- Holds one run of an endless timing belt fast to a fixed anchor plate; the belt drives a carriage that sweeps to and fro.
- Belt: T5, 16 mm wide, polyurethane with steel cords. Teeth at 5 mm pitch, 2.6 mm wide at the root and 1.2 mm high; the back is 1 mm thick. It lies with its back on the anchor plate and its teeth upward.
- Datum: anchor plate's upper face z = 0, belt's centre line y = 0.
- The plate is aluminium, 8 mm thick, and can be tapped beside the belt.
- The edge of a moving plate passes at y = -17, at the clamp's height. Posts cross above at z = 22.9.
- Belt pull: 225 N, 300 N at peak, in both directions and reversing every few seconds.
- The belt can't be cut or pierced, and must come off for replacement.
- 150 a year.

A reversing pull would work a smooth clamp loose, so the teeth carry it. The underside has eight grooves at 5 mm pitch, and 300 N comes to 38 N a tooth.

Each groove is 3 mm wide for a 2.6 mm tooth and 1.4 mm deep for 1.2 mm. The belt's back is therefore pinched between the lands and the anchor plate before the teeth touch bottom.

Four M4 screws pass through 4.5 mm holes at x = ±22 and y = ±11.5. They stand outside the grooves and 1.25 mm clear of the belt's edges, so nothing pierces it. Undoing them frees the belt whole.

The block is 52 × 32 × 6 mm. Half its width is 16 mm, which leaves 1 mm to the plate that passes. With cap heads the stack ends at z = 11, well under the posts.

Aluminium 6061, milled from a block: the grooves are straight cuts across the full width.

The model, in CadQuery:

```python
"""Lower clamp. Here z = 0 is its underside, which sits 1 mm above the anchor plate's upper face."""

import cadquery as cq

CLEAR = {3: 3.4, 4: 4.5, 5: 5.5, 6: 6.6, 8: 9}  # ISO 273 medium
T5 = 5
CLAMP = (52, 32, 6)
CLAMP_HOLES = [(x, y) for x in (-22, 22) for y in (-11.5, 11.5)]
CLAMP_GROOVE, CLAMP_TEETH = 1.4, [T5 * (k + 0.5) for k in range(-4, 4)]

hole = CLEAR[4]

length, width, height = CLAMP
clamp = cq.Workplane("XY").box(length, width, height, centered=(True, True, False))

# grooves for the T5 teeth
grooves = (
    cq.Workplane("XY")
    .pushPoints([(x, 0) for x in CLAMP_TEETH])
    .rect(3, width)
    .extrude(CLAMP_GROOVE)
)
clamp = clamp.cut(grooves)

result = (
    clamp.faces(">Z")
    .workplane(origin=(0, 0, height))
    .pushPoints(CLAMP_HOLES)
    .hole(hole)
)
```
